We need the back of a folding fan's head: it guards the blades, lets air in and carries the hinge barrel. Measure from the fan's axis, z forward from the head's back, hinge towards -y. The impeller is 29.5 mm in radius; its hub starts at z = 3.2 and its blades at z = 4.2. The surrounding frame's hollow is 77 mm square, but in the foot, below y = -22, it is only 74.6 mm wide and ends at y = -38. The frame's four bosses, for 1.7 mm screws, end at z = 8.7 at (±9.7, 36) and (±29.5, -32.5), with 1 mm thick ears of the front grille against them. The front grille's rim starts at z = 10.5 and lies 31.2 to 32.4 mm from the axis at the sides. The hinge axis is y = -40, z = 0.5, between knuckles of 4.3 mm radius that run from x = ±9 to ±17.7. On the left the barrel takes a friction cartridge, 5 mm across, 4.2 over its flats and 9 long, giving up to 0.069 N·m. On the right it takes a 3.5 mm pivot, 3.4 mm deep, with a 0.7 mm collar, and two 0.6 mm leads from inside the head. No 12 mm test finger may enter. Annual quantity: 200,000.

Grille and barrel are one ABS moulding, so the hinge torque crosses no joint between them. Two side pins core the barrel.

The barrel is 7.6 mm across. Its left pocket copies the cartridge's flats, 0.04 mm tight, so the flats take the torque. That leaves only 1.3 mm of wall, 1.1 under a shallow groove, which makes the pocket the dimension to watch. A 1.2 mm wall separates it from the pivot's bore, and a 3 mm wide window lets the leads in. Hoods over the knuckles tie the barrel to the two foot screws.

The guard has 36 radial ribs, 1.2 mm thick at the root of their draft. The widest gap is at the corners, 45.5 mm out: 7.9 mm between centres, so 6.7 mm clear. The ribs bend round the edge and run up the sides, so air also enters there. Across the back they are 2.2 mm deep, which leaves 2 mm to the blades' roots. A ring inside the frame ties their ends and takes the upper screws.

The model, in FreeCAD:

```python
"""Rear grille."""

import FreeCAD as App
import Part
from FreeCAD import Vector
from math import atan2, cos, degrees, pi, radians, tan

WIDTH = 80
HALF = WIDTH / 2
DRAFT = 0.6
WALL = 1.2
FIT = 0.1
BASE_H = 16
RIB = 1.4
HINGE_Y = 0.5
HINGE_Z = 16.5
KNUCKLE_R, KNUCKLE_IN, KNUCKLE_OUT = 4.3, 9, 17.7
BARREL_R, SWING_GAP = 3.8, 0.4
FLAT_X, FLATS = (-8.4, -4.6), [(23, 1.3), (72, 0.8)]  # two shallow grooves on the barrel: angle from the head's front, width
COLLAR_T = 0.7
BARREL_END = KNUCKLE_IN - COLLAR_T - 2 * FIT
PIVOT_D = 3.5
BRAKE_D = 5
BRAKE_FLATS = 4.2
BRAKE_L = 9
WIRE_IN_X = 3
TIGHT = 0.04
AXIS_Y, AXIS_Z = -40, HINGE_Z - BASE_H
FOOT_Y, FOOT_TOP = AXIS_Y + HINGE_Y, -22
STRAIGHT = 14.5  # the head's rounded squares share their corner centres; each is named by its half width
WINDOW = 32.5
SEAM = 8.5
FACE = 15
FRAME_IN = 38.4
SKIRT_IN = 37.2
END_WALL = 1.5
TOP_SCREWS, FOOT_SCREWS = [(-9.7, 36), (9.7, 36)], [(-29.5, -32.5), (29.5, -32.5)]
RING_Z, BOSS_Z, EAR_T = 7.3, 8.7, 1
EAR_Z, SCREW_Z = BOSS_Z - EAR_T, RING_Z - EAR_T
REAR_RIBS, REAR_RIB_T, REAR_ROUND = 36, 1.2, 6
REAR_RIB_D, REAR_HUB_D = 2.2, 28
RIM_BACK = 10.5
SCREW_D = 1.7
BOSS_D = 4

ORIGIN, X_AXIS, Z_AXIS = Vector(0, 0, 0), Vector(1, 0, 0), Vector(0, 0, 1)


def block(x0, x1, y0, y1, z0, z1):
    return Part.makeBox(x1 - x0, y1 - y0, z1 - z0, Vector(x0, y0, z0))


def rod(r, x0, x1, y, z):
    """A cylinder along x."""
    return Part.makeCylinder(r, x1 - x0, Vector(x0, y, z), X_AXIS)


def loop(points):
    """A closed polygon."""
    return Part.makePolygon(points + points[:1])


def prism(points, along):
    return Part.Face(loop(points)).extrude(along)


def rounded_square(half, z):
    side = Part.LineSegment(Vector(half, -STRAIGHT, z), Vector(half, STRAIGHT, z)).toShape()
    corner = Part.makeCircle(half - STRAIGHT, Vector(STRAIGHT, STRAIGHT, z), Z_AXIS, 0, 90)
    return Part.Wire([e.rotated(ORIGIN, Z_AXIS, 90 * i) for i in range(4) for e in (side, corner)])


def slab(half, z0, z1, edge=0, taper=0):
    """A rounded square from z0 to z1; it narrows by taper, and its edge at z1 is rounded."""
    outline = rounded_square(half, z0)
    if taper:
        end = rounded_square(half - abs(z1 - z0) * tan(radians(taper)), z1)
        body = Part.makeLoft([outline, end], True, True)
    else:
        body = Part.Face(outline).extrude(Vector(0, 0, z1 - z0))
    if edge:
        rim = [e for e in body.Edges if all(abs(v.Z - z1) < 1e-4 for v in e.Vertexes)]
        body = body.makeFillet(edge, rim)
    return body


def spokes(count, thick, start, z):
    """Radial ribs, thickest at z and drafted both ways; the first points to the hinge."""
    root, tip = thick / 2, thick / 2 - 9 * tan(radians(DRAFT))
    section = [(root, z), (tip, z + 9), (-tip, z + 9), (-root, z), (-tip, z - 9), (tip, z - 9)]
    rib = prism([Vector(start, py, pz) for py, pz in section], Vector(HALF, 0, 0))
    return [rib.rotated(ORIGIN, Z_AXIS, -90 + i * 360 / count) for i in range(count)]


def posts(places, d, z0, z1, taper=0):
    """Bosses or core pins, d across at z0."""
    high = z1 - z0
    if taper:
        post = Part.makeCone(d / 2, d / 2 - high * tan(radians(taper)), high, Vector(0, 0, z0))
    else:
        post = Part.makeCylinder(d / 2, high, Vector(0, 0, z0))
    return Part.makeCompound([post.translated(Vector(px, py, 0)) for px, py in places])


def disc(d, z0, z1):
    return Part.makeCylinder(d / 2, z1 - z0, Vector(0, 0, z0))


def foot_bar(inset=0):
    """The round-sided back of the head's foot."""
    end = FOOT_TOP - inset / cos(radians(DRAFT))
    side = prism(
        [
            Vector(-WIDTH, AXIS_Y - 1, SEAM),
            Vector(-WIDTH, end, SEAM),
            Vector(-WIDTH, end - (SEAM + 1) * tan(radians(DRAFT)), -1),
            Vector(-WIDTH, AXIS_Y - 1, -1),
        ],
        Vector(2 * WIDTH, 0, 0),
    )
    r, centre = SEAM - inset, HALF - SEAM
    bend = r * cos(radians(45))
    left, right = Vector(-centre - r, AXIS_Y, SEAM), Vector(centre + r, AXIS_Y, SEAM)
    low_left, low_right = Vector(-centre, AXIS_Y, inset), Vector(centre, AXIS_Y, inset)
    outline = Part.Wire([
        Part.Arc(left, Vector(-centre - bend, AXIS_Y, SEAM - bend), low_left).toShape(),
        Part.LineSegment(low_left, low_right).toShape(),
        Part.Arc(low_right, Vector(centre + bend, AXIS_Y, SEAM - bend), right).toShape(),
        Part.LineSegment(right, left).toShape(),
    ])
    return Part.Face(outline).extrude(Vector(0, -AXIS_Y, 0)).common(side)


def barrel(r):
    return rod(r, -KNUCKLE_IN, BARREL_END, AXIS_Y, AXIS_Z)


def barrel_bores(reach=KNUCKLE_IN + 1):
    """A keyed pocket for the friction hinge and a bore for the hollow pivot, with a wall between."""
    end = BRAKE_L - KNUCKLE_IN + FIT
    flat = (BRAKE_FLATS - TIGHT) / 2
    pocket = rod((BRAKE_D - TIGHT) / 2, -reach, end, AXIS_Y, AXIS_Z).common(
        block(-reach - 1, end + 1, AXIS_Y - flat, AXIS_Y + flat, AXIS_Z - BRAKE_D, AXIS_Z + BRAKE_D)
    )
    return pocket.fuse(rod((PIVOT_D - 2 * TIGHT) / 2, end + WALL, reach, AXIS_Y, AXIS_Z))


def lead_window():
    """Lets the motor leads into the barrel."""
    return block(WIRE_IN_X - 1.5, WIRE_IN_X + 1.5, FOOT_Y + 0.2, AXIS_Y + BARREL_R + 1, AXIS_Z + 0.5, SEAM)


def knuckle_room(gap, wall=0):
    """Room for the two knuckles; its ends are drafted from the knuckles' top."""
    out, top = KNUCKLE_OUT + SWING_GAP, AXIS_Z + KNUCKLE_R
    high = 12
    lean = high * tan(radians(DRAFT))
    rooms = []
    for x0, x1 in ((-out - wall, -KNUCKLE_IN + wall), (BARREL_END - wall, out + wall)):
        ends = prism(
            [
                Vector(x0 - lean, AXIS_Y - high, top - high),
                Vector(x1 + lean, AXIS_Y - high, top - high),
                Vector(x1 - lean, AXIS_Y - high, top + high),
                Vector(x0 + lean, AXIS_Y - high, top + high),
            ],
            Vector(0, 2 * high, 0),
        )
        rooms.append(rod(KNUCKLE_R + gap + wall, x0 - 1, x1 + 1, AXIS_Y, AXIS_Z).common(ends))
    return rooms[0].fuse(rooms[1])


def basket_room():
    """The inside of the rear ribs."""
    return slab(WINDOW - 0.7, FACE, REAR_RIB_D, edge=4.5, taper=1).fuse(disc(REAR_HUB_D - 2.6, 1.3, SEAM))


def ear_room(z0, z1, gap):
    """The room for one of the front grille's four ears, which the head screws clamp between frame and rear grille."""
    grow = (z1 - z0) * tan(radians(DRAFT))
    x0, x1 = -8, 3.2
    sections = []
    for z, g in ((z0, 0), (z1, grow)):
        side = BOSS_D / 2 + gap + g
        sections.append(loop([
            Vector(x0 - g, -side, z),
            Vector(x1 + g, -side, z),
            Vector(x1 + g, side, z),
            Vector(x0 - g, side, z),
        ]))
    return Part.makeLoft(sections, True, True)


def foot_hollow():
    """The inside of the rear grille's foot: a hood over each knuckle ties the barrel to the screws."""
    return (
        foot_bar(RIB)
        .cut(slab(WINDOW + WALL + 0.3, 0, SEAM, taper=DRAFT))
        .cut(posts(FOOT_SCREWS, BOSS_D + 2 * WALL, 0, EAR_Z, 1))
        .cut(knuckle_room(1, RIB))
    )


def panel_outline(half, z):
    """A symmetric polygon from the points of its right half."""
    points = half + [(-px, py) for px, py in reversed(half)]
    return loop([Vector(px, py, z) for px, py in points])


# closes the back of the foot and carries the barrel
x, y = SKIRT_IN - FIT, FOOT_Y + END_WALL + 2 * FIT  # its corners stand clear of the frame's thin ones
shrink = SEAM * tan(radians(DRAFT))
slope = atan2(0.5, 5)
upper = panel_outline([(x, FOOT_TOP), (x, y + 0.5), (x - 5, y)], SEAM)
lower = panel_outline(
    [
        (x - shrink, FOOT_TOP - shrink),
        (x - shrink, y + 0.5 + shrink * tan((pi / 2 - slope) / 2)),
        (x - 5 - shrink * tan(slope / 2), y + shrink),
    ],
    0,
)
panel = (
    Part.makeLoft([lower, upper], True, True)
    .common(foot_bar())
    .cut(foot_hollow())
    .cut(slab(WINDOW + 0.2, 0, SEAM, taper=DRAFT))
    .fuse(barrel(BARREL_R))
    .cut(knuckle_room(1))
    .cut(barrel_bores())
    .cut(lead_window())
)
for angle, w in FLATS:
    groove = block(*FLAT_X, -w / 2, w / 2, BARREL_R - w / 6, BARREL_R + 1)
    panel = panel.cut(groove.rotated(ORIGIN, X_AXIS, angle).translated(Vector(0, AXIS_Y, AXIS_Z)))

# ties the ribs, inside the frame's edge
ring = (
    slab(FRAME_IN - FIT, RING_Z, BOSS_Z)
    .fuse(posts(TOP_SCREWS, BOSS_D + 3, SCREW_Z, RING_Z))
    .common(slab(FRAME_IN - FIT, 0, BOSS_Z).cut(slab(WINDOW + 1, 0, BOSS_Z)))
    .common(
        block(0.3 - SKIRT_IN, SKIRT_IN - 0.3, FOOT_TOP - WALL / 2, HALF, 0, FACE)
        .fuse(block(-HALF, HALF, FOOT_TOP + 1, HALF, 0, FACE))
    )
    .fuse(panel)
    .cut(posts(FOOT_SCREWS, BOSS_D, 0, SCREW_Z, 1))
    .cut(posts(TOP_SCREWS + FOOT_SCREWS, SCREW_D + 0.3, 0, FACE))
)

# the ribs' tips stand clear of the front grille's rim, and catch it if it is pushed in
basket = (
    slab(HALF - 0.5, SEAM, 0, edge=REAR_ROUND)
    .fuse(slab(WINDOW + 1.2, SEAM, RIM_BACK - 3 * FIT))
    .cut(basket_room())
    .cut(block(-HALF, HALF, AXIS_Y, FOOT_TOP + 5, -1, FACE).cut(slab(WINDOW + 1.3, FACE, -1, taper=DRAFT)))
)
ribs = Part.makeCompound(spokes(REAR_RIBS, REAR_RIB_T, REAR_HUB_D / 2 - 1, SEAM)).common(basket)

p = ring.fuse(disc(REAR_HUB_D, 0, REAR_RIB_D).cut(basket_room())).fuse(ribs)
for x, y in TOP_SCREWS + FOOT_SCREWS:
    room = ear_room(EAR_Z, FACE, 2 * FIT)
    p = p.cut(room.rotated(ORIGIN, Z_AXIS, degrees(atan2(y, x))).translated(Vector(x, y, 0)))

result = p.removeSplitter()
Part.show(result)
```
